- This piece holds a thin two-part arm shell in place on the steel tube inside it, at the wrist.
- Datum: the tube's axis at the wrist. The tube is 22 mm across and runs level.
- The shell's inside there is an oval about 37 mm wide and 36 to 37 mm high, centred 1 mm above the axis.
- Upright posts, 12 mm across, are already welded on the tube's top 50 mm behind and 140 mm ahead of the datum. A flange closes the tube's far end.
- Free length along the tube: 25 mm behind the datum, 6 mm ahead.
- Load: a 100 N knock on the shell from any side. The tube carries the tray, so none of that load comes here.
- Indoors, sealed in; 400 a year.

A closed ring could not reach the wrist: a post stands in the way at one end of the tube, a post and a flange at the other. So the rib has a slot open to one side and is pushed on across the tube. The slot is 22.4 mm high, which leaves 0.2 mm for adhesive round the half of the tube away from the mouth, and the mouth ends level with the tube's side.

Except at the mouth, the outline follows the shell's inside, also 0.2 mm clear for the bond. About 5 mm of material remains below the tube and 8 mm above.

It is 8 mm thick, within the 6 mm free ahead of the datum because it reaches only 4 mm each way. A 100 N knock spread over 22 × 8 mm of tube presses with 0.6 MPa, which PETG carries easily. A knock on the mouth's side draws the rib off the tube instead, and there only the adhesive holds it: over the same 22 × 8 mm it is pulled with 0.6 MPa, and a structural adhesive carries several.

The shape is a flat slice with a free-form edge, so it prints flat, without supports or a tool.

CAD program (CadQuery, mm):

```python
"""Wrist rib. The origin lies on the floor under the shoulder: the brief's datum is at y = -240, z = 922. Ahead is -y, and the mouth opens toward +x."""

import math
import cadquery as cq

FRONT, BACK = 1, -1
SIDEWAYS = cq.Plane.named("YZ")  # parting plane of an arm
ARM = [  # elbow, forearm and fingers
    (33, 1150, -33, 1150, 29, 2.1, 0), (35, 1070, -35, 1070, 29, 2.1, 0), (33, 1000, -33, 1005, 28, 2.1, 0), (31, 940, -37, 970, 28, 2.1, 0),
    (10, 900, -49, 955, 28, 2.1, 0), (-42, 887, -68, 949, 28, 2.1, 0), (-118, 889, -120, 948, 28, 2.1, 0), (-200, 898, -200, 946, 24, 2.1, 0),
    (-275, 904, -275, 944, 19, 2.1, 0), (-325, 899, -325, 948, 19, 2.4, 0.4), (-375, 893, -375, 950, 19, 2.8, 3), (-408, 895, -408, 949, 18, 2.8, 2.8),
    (-426, 905, -426, 941, 13, 2.5, 1), (-433, 917, -433, 929, 6, 2, 0)]
ARM_DRAFT, FINGER_GROOVES, FINGER_SPREAD = 2, (-0.48, 0, 0.48), 0.15  # grooves as shares of the half height
ARM_WALL = 2.5
BOND = 0.2  # bond line and slip gap behind the skin
ARM_TUBE = 22
FOREARM_Z = 922
RIB_THICK = 8
WRIST_RIB_Y = -240


def faired(rows, count=600):
    """So many rows at even steps, on the natural cubic spline through the given ones."""
    steps = [math.dist(a[:6], b[:6]) for a, b in zip(rows, rows[1:])]
    knots, columns = [sum(steps[:k]) for k in range(len(rows))], []
    for values in zip(*rows):
        bends = [0.0] * len(rows)
        for _ in range(30):
            for k, (g, h) in enumerate(zip(steps, steps[1:]), 1):
                turn = (values[k + 1] - values[k]) / h - (values[k] - values[k - 1]) / g
                bends[k] = (6 * turn - g * bends[k - 1] - h * bends[k + 1]) / (2 * (g + h))
        column = []
        for i in range(count):
            s = knots[-1] * i / (count - 1)
            k = min(sum(knot <= s for knot in knots), len(steps)) - 1
            t = (s - knots[k]) / steps[k]
            column.append((1 - t) * values[k] + t * values[k + 1] - steps[k] ** 2 * t * (1 - t) * ((2 - t) * bends[k] + (1 + t) * bends[k + 1]) / 6)
        columns.append(column)
    return list(zip(*columns))


def fingers(across):
    return -sum(math.exp(-((across - groove) / FINGER_SPREAD) ** 2) for groove in FINGER_GROOVES)


def arch(row, side, count):
    """Points of one section on one side of the parting plane, from seam to seam."""
    u0, v0, u1, v1, above, below, fullness, swell, draft = row
    a, b, high = cq.Vector(u0, v0, 0), cq.Vector(u1, v1, 0), above if side > 0 else below
    middle, half = (a + b) * 0.5, (b - a) * 0.5
    lean, points = math.tan(math.radians(draft)) * high / half.Length, []
    for k in range(count):
        cos, sin = math.cos(k * math.pi / (count - 1)), math.sin(k * math.pi / (count - 1))
        radius = (abs(cos) ** fullness + abs(sin) ** fullness) ** (-1 / fullness)
        rise = radius * sin
        across = -radius * cos * (1 - lean * rise * (1 - rise) ** 2)
        points.append(middle + half * across + cq.Vector(0, 0, side * rise * (high + swell * fingers(across))))
    return points


def slope(line, k):
    if 0 < k < len(line) - 1:
        return line[k + 1] - line[k - 1]
    return line[1] * 4 - line[0] * 3 - line[2] if k == 0 else line[-1] * 3 - line[-2] * 4 + line[-3]


def inset_arches(rows, side, inset, count):
    """The sections, moved inward along the surface's normal. The two end sections stay flat."""
    grid, out = [arch(row, side, count) for row in rows], []
    for i, line in enumerate(grid):
        square, points = cq.Vector(0, 0, 1).cross(line[-1] - line[0]).normalized(), []
        domed = abs(slope([g[len(line) // 2] for g in grid], i).normalized().dot(square)) < 0.5
        for k, p in enumerate(line):
            along = slope([g[k] for g in grid], i)
            q = p - slope(line, k).cross(along).normalized() * (inset * side)
            if i in (0, len(grid) - 1):
                off = (q - p).dot(square)
                q -= square * (off + inset * (1 if i else -1)) if domed else along * (off / along.dot(square))
            points.append(q)
        out.append(points)
    return out


def spline(points):
    return cq.Edge.makeSpline(points, parameters=list(range(len(points))))


def arm_body(inset=0, count=64):
    """A solid lofted through the sections of the arm."""
    rows = faired([(*row[:5], *row[4:], ARM_DRAFT) for row in ARM])
    rows = [rows[round(k * (len(rows) - 1) / (count - 1))] for k in range(count)]
    wires = []
    for points, other in zip(inset_arches(rows, FRONT, inset, 43), inset_arches(rows, BACK, inset, 43)):
        a, b = (cq.Vector(p.x, p.y, 0) for p in (points[0], points[-1]))
        wires.append(cq.Wire.assembleEdges([spline([a, *points[1:-1], b]), spline([b, *other[-2:0:-1], a])]))
    return cq.Solid.makeLoft(wires).moved(cq.Location(SIDEWAYS))


across = cq.Plane(origin=(0, WRIST_RIB_Y, FOREARM_Z), xDir=(1, 0, 0), normal=(0, -1, 0))
mouth = ARM_TUBE / 2
slot_width = ARM_TUBE + 2 * BOND

slot = (
    cq.Workplane(across)
    .center(30, 0)
    .slot2D(60 + slot_width, slot_width)
    .extrude(RIB_THICK, both=True)
)

result = (
    cq.Workplane(across)
    .center(mouth - 90 / 2, 0)
    .rect(90, 90)
    .extrude(RIB_THICK / 2, both=True)
    .cut(slot)
    .intersect(cq.Workplane(obj=arm_body(ARM_WALL + BOND)))
)
```
